Behind a delivery robot's nose, a two-lens camera looks out through a window that must keep rain off it. From the window's centre, the lenses are 24 mm across and sit 31.5 mm above and below; the wall that carries the window has a round-ended opening 34 x 126 mm and is curved to about 796 mm radius, and a removable outer cover in front of it has a round-ended cut-out 42 x 134 mm, its outer skin 4.1 mm ahead of the wall. The window has to stay in place when the cover comes off; 60 a year.

The camera needs clear, flat material and a seal that does not depend on the cover. Acrylic sheet does both: it is laser-cut, which leaves a clean edge, and bonded to the wall.

At 41 x 133 mm the pane laps the wall's opening by 3.5 mm all round, enough for a continuous glue line, and keeps 0.5 mm from the edge of the cover's cut-out, so the cover lifts off past it.

It stays flat although the wall is curved, because a bent pane would act on the two views. Across 41 mm the wall falls away only 20.5² / (2 x 796) = 0.26 mm, and the adhesive fills that. With 2 mm thickness its face lies about 2 mm behind the outer skin, where a scrape along the nose does not reach it.

The part in build123d (millimetres):

```python
"""Camera pane, drawn lying flat about the window's centre: y points up on the robot, z out of the nose, and z = 0 is the face bonded to the wall."""

from build123d import *

WINDOW_W = 42
WINDOW_H = 134
PANE_T = 2
UP = (0, 0, 1)
LEFT = (1, 0, 0)
AFT = (0, 1, 0)


def prism(face, axis, span, mode=Mode.ADD):
    """Extrudes a section along an axis; it is drawn in (y, z), (x, z) or (x, y)."""
    plane = {"x": Plane.YZ.offset(span[0]), "y": Plane.XZ.offset(-span[0]), "z": Plane.XY.offset(span[0])}[axis]
    extrude(plane * face, span[1] - span[0], dir={"x": LEFT, "y": AFT, "z": UP}[axis], mode=mode)


def slot(w, h, centre=(0, 0)):
    with BuildSketch() as s:
        with Locations(centre):
            SlotOverall(max(w, h), min(w, h), rotation=90 * (h > w))
    return s.sketch.face()


with BuildPart() as p:
    prism(slot(WINDOW_W - 1, WINDOW_H - 1), "z", (0, PANE_T))

result = p.part
```
